Behind a robot's rear cover sits a mist unit that cleaners draw out through an opening 220 mm wide, from 244 to 405 mm above the floor; a part that closes it is needed 200 times a year and comes off by hand. The cover's outside is 180 mm in radius down to 294, then flares through an 80 mm hollow to 203 at 236, and has M4 inserts 41 degrees to each side of dead astern at 312 and 392. A blower with a 32 mm round inlet draws room air through this part by way of a duct, 90 by 40 mm inside, centred at 376. A drain cock needs free room for a hand from 81 to 145 mm right of centre, below 293; there the opening runs on to 145 on that side.

The part lies on a curved, flaring cover, so it takes the same shape: 2.5 mm ABS, vacuum formed with 0.1 mm of play over the cover, then trimmed, slotted and painted. Lying outside, it needs no rebate in the cover.

It laps the opening by 17 mm at the sides and 8 above and below. The wide side laps also hold the four screws. They are thumb screws through 4.5 mm holes, so no tool is needed. The lower right corner is cut away from 81 mm outward and up to 293, which bares the drain cock.

Air enters by four slots of 84 by 5 mm, 10 apart, within the duct's mouth. Together they open about 1,660 mm², twice the blower inlet's 804, so they hardly throttle it. At 5 mm they also keep fingers out.

The model, in CadQuery:

```python
"""Door. Lies on the rear shell over the mist chamber; the blower draws its air through the slots."""

import math
import cadquery as cq

WALL = 2.5  # all formed shells
FORM_PLAY = 0.1
BODY_R, SHOULDER_Z = 180, 932
SKIRT_R, SKIRT_KNEE, SKIRT_TOP = 226, 201, 270
SKIRT_HOLLOW = 80
CLEAR = {3: 3.4, 4: 4.5, 5: 5.5, 6: 6.6, 8: 9}
HEAVY_PLATE = 6
PLATE = 4
SIDES = (1, -1)  # to each side of dead astern
CHASSIS_Z = 64
CHASSIS_FACE = CHASSIS_Z + HEAVY_PLATE
DOORWAY_W, DOORWAY_Z, DOORWAY_TOP, DOOR_LAP, DOOR_CORNER = 220, 244, 405, (17, 8), 11  # the door laps the doorway at its sides, and above and below
COCK_WINDOW, COCK_WINDOW_TOP = (81, 145), 293  # a corner of the doorway that the door leaves open: from and to, across
DOOR_SCREW_ANGLE = 41
DOOR_SCREW_Z = (312, 392)
DOOR_SLOT, DOOR_SLOTS, DOOR_SLOT_PITCH = (84, 5), 4, 10
PILLAR_L = 166
DECK_Z = CHASSIS_FACE + PILLAR_L
DECK_FACE = DECK_Z + PLATE
STANDOFF_L = 80
RUNNER_T = 8
LID_T = 8
SEAL_WASHER_T = 1  # a bonded seal lies under each screw and standoff that goes through a wet floor
RUNNER_Z = DECK_FACE + WALL + SEAL_WASHER_T + STANDOFF_L
FLANGE_Z = RUNNER_Z + RUNNER_T
GASKET_SQUEEZED = 2
LID_Z = FLANGE_Z + WALL + GASKET_SQUEEZED
LID_FACE = LID_Z + LID_T
BLOWER_AXIS = 32
INTAKE_Z = LID_FACE + BLOWER_AXIS


def sin(degrees):
    return math.sin(math.radians(degrees))


def cos(degrees):
    return math.cos(math.radians(degrees))


def polar(radius, angle, centre=(0, 0)):
    return (centre[0] + radius * sin(angle), centre[1] - radius * cos(angle))


def facing(angle, distance, z):
    """An upright plane that faces outward at that angle: x across, y up."""
    return cq.Plane((*polar(distance, angle), z), (cos(angle), sin(angle), 0), (sin(angle), -cos(angle), 0))


DOOR_SCREWS = [facing(180 + side * DOOR_SCREW_ANGLE, BODY_R, z) for side in SIDES for z in DOOR_SCREW_Z]

SKIRT_LEAN = math.degrees(math.atan2(SKIRT_R - BODY_R, SKIRT_TOP - SKIRT_KNEE))  # from upright
HOLLOW_CENTRE = (BODY_R + SKIRT_HOLLOW, SKIRT_TOP + SKIRT_HOLLOW * math.tan(math.radians(SKIRT_LEAN / 2)))


def skirt_foot(play):
    """The (r, z) of the skirt's lower end, that far outside the drum."""
    return (SKIRT_R + play * cos(SKIRT_LEAN), SKIRT_KNEE + play * sin(SKIRT_LEAN))


def hollow(play, angle):
    """A point (r, z) on the hollow between skirt and body, that far outside the drum."""
    radius = SKIRT_HOLLOW - play
    return (HOLLOW_CENTRE[0] - radius * cos(angle), HOLLOW_CENTRE[1] - radius * sin(angle))


def drum_wall(inner, outer):
    """The wall round the drum, from the skirt's knee to the shoulder."""
    return (
        cq.Workplane("XZ")
        .moveTo(*skirt_foot(inner))
        .lineTo(*skirt_foot(outer))
        .lineTo(*hollow(outer, SKIRT_LEAN))
        .threePointArc(hollow(outer, SKIRT_LEAN / 2), hollow(outer, 0))
        .lineTo(BODY_R + outer, SHOULDER_Z)
        .lineTo(BODY_R + inner, SHOULDER_Z)
        .lineTo(*hollow(inner, 0))
        .threePointArc(hollow(inner, SKIRT_LEAN / 2), hollow(inner, SKIRT_LEAN))
        .close()
        .revolve(360, (0, 0, 0), (0, 1, 0))
    )


def door_block():
    x, low, high, cock = DOORWAY_W / 2 + DOOR_LAP[0], DOORWAY_Z - DOOR_LAP[1], DOORWAY_TOP + DOOR_LAP[1], COCK_WINDOW[0]
    points = [(-x, low), (cock, low), (cock, COCK_WINDOW_TOP), (x, COCK_WINDOW_TOP), (x, high), (-x, high)]
    return cq.Workplane(facing(180, 60, 0)).polyline(points).close().extrude(170).edges("|Y").fillet(DOOR_CORNER)


DOOR_SLOT_Z = [INTAKE_Z + DOOR_SLOT_PITCH * (k - (DOOR_SLOTS - 1) / 2) for k in range(DOOR_SLOTS)]

slots = (
    cq.Workplane(facing(180, 150, 0))
    .pushPoints([(0, z) for z in DOOR_SLOT_Z])
    .slot2D(*DOOR_SLOT)
    .extrude(50)
)

part = drum_wall(FORM_PLAY, FORM_PLAY + WALL).intersect(door_block()).cut(slots)
for screw in DOOR_SCREWS:
    part = part.cut(cq.Workplane(screw).circle(CLEAR[4] / 2).extrude(8, both=True))

result = part
```
